Batteries, camera and electronics of a survey aircraft are reached through an opening in the top of its nose, and this lid closes it flush with the body. The body there is 180 mm wide, with 30 mm corner radii and a top that falls 3° to each side.

Measured from the top's centreline and the opening's front edge, the opening is 372 mm long and reaches 26 mm down both sides, with 10.5 mm radii in its lower corners. Two plywood rails cross inside, 20 mm from each end; their flat tops lie 34 mm down and are 6 mm thick. Each holds two M3 tee nuts, 45 mm either side of the centre. Air at 30 m/s can lift the lid with about 37 N, and launch reaches 11 g. It is opened before every flight, in damp and dust. Fifty are needed a year.

The lid has to continue a curved body and also reach down to rails 34 mm below. Sintered PA12 gives both in one piece without a mould, which suits 50 a year. A formed lid would need posts glued in.

The skin is 1.5 mm thick and follows the body's outside. It is 0.5 mm clear of the opening along the sides and 1 mm at each end. Sintered PA12 commonly varies by 0.3%, which is 1.1 mm over the lid's length, or 0.55 mm at each end, so with 0.5 mm there a long lid would rub. The gap is also open to damp and dust, with the electronics beneath, so before each flight it is taped over all round with 19 mm vinyl tape, which laps 9 mm onto lid and body. A short piece closes each screw's bore as well.

Four 11 mm posts grow down from the skin and stand on the rails, so tightening the screws presses on the posts and does not bend the skin. Each is bored 8 mm from above and keeps a 3 mm floor with a slot 3.3 mm wide and 5 mm long, running lengthwise. An M3 × 10 button screw then passes the floor and reaches the tee nut in the rail, with its head sunk out of the air stream. The lift of 37 N is about 9 N a screw.

The slots let all four screws find their nuts. Over the 332 mm between the rails the same 0.3% is 1.0 mm, or 0.5 mm at each screw, and a round 3.3 mm hole would leave an M3 screw only 0.15 mm each way. The slot leaves it 1 mm each way along the lid, and the 5.7 mm head has 1.15 mm in its bore. Lengthwise the lid is then held by friction: at 11 g its 0.11 kg pushes aft with 12 N, or 3 N a screw, which at a friction of 0.2 takes only 15 N of clamping in each.

The part in CadQuery (millimetres):

```python
"""Front hatch. x runs to port, y aft and z up; the opening's front edge is at y = -552, and the top's centreline at x = 0, z = 88."""

import math
import cadquery as cq

SIDES = (1, -1)  # port, starboard


def tan(a):
    return math.tan(math.radians(a))


BODY = (90, -98, 88, 30)
DRAFT = 3
SILL_Z, CUT_R = 62, 10.5
FRONT_HATCH_Y = (-552, -180)
HATCH_WALL = 1.5
HATCH_GAP = 0.5  # along the sides; the gap is taped over before each flight
END_GAP = 1  # sintering can lengthen the lid by 0.55 at each end
HATCH_RAIL_Y = (-532, -200)
HATCH_SCREW_X = 45
SCREW_SLOT = (5, 3.3)  # length along the lid, and width
SIDE_Z = (-64, 54)


def body_section(w, low, high, r, inset=0.0):
    """Flat sides and round corners; top and belly slope away from the centreline by the draft."""
    w, low, high, r, slope = w - inset, low + inset, high - inset, r - inset, tan(DRAFT)
    corners = [
        (0, low),
        (w, low + w * slope),
        (w, high - w * slope),
        (0, high),
        (-w, high - w * slope),
        (-w, low + w * slope),
        (0, low),
    ]
    return cq.Sketch().polygon(corners).vertices("<X or >X").fillet(r).reset()


def cover(corners, span):
    """The piece of the fuselage's skin that fills an opening."""
    plane = cq.Workplane("XZ", origin=(0, span[1], 0))
    length = span[1] - span[0]
    outside = plane.placeSketch(body_section(*BODY)).extrude(length)
    inside = plane.placeSketch(body_section(*BODY, inset=HATCH_WALL)).extrude(length)
    opening = cq.Sketch().polygon([*corners, corners[0]]).vertices("<Y").fillet(CUT_R).reset()
    window = cq.Workplane("YZ", origin=(-100, 0, 0)).placeSketch(opening).extrude(200)
    return outside.cut(inside).intersect(window)


a, b, sill = FRONT_HATCH_Y[0] + END_GAP, FRONT_HATCH_Y[1] - END_GAP, SILL_Z + HATCH_GAP
screws = [(s * HATCH_SCREW_X, y) for s in SIDES for y in HATCH_RAIL_Y]

posts = (
    cq.Workplane("XY", origin=(0, 0, SIDE_Z[1]))
    .pushPoints(screws)
    .circle(11 / 2)
    .extrude(BODY[2] - 3 - SIDE_Z[1])
)
bores = (
    cq.Workplane("XY", origin=(0, 0, SIDE_Z[1] + 3))
    .pushPoints(screws)
    .circle(8 / 2)
    .extrude(BODY[2] - SIDE_Z[1] - 3)
)
# the screw finds its nut though the lid's length varies
slots = (
    cq.Workplane("XY", origin=(0, 0, SIDE_Z[1] - 4))
    .pushPoints(screws)
    .slot2D(*SCREW_SLOT, angle=90)
    .extrude(8)
)

hatch = (
    cover([(a, 130), (a, sill), (b, sill), (b, 130)], (a, b))
    .union(posts)
    .cut(bores)
    .cut(slots)
)

result = hatch
```
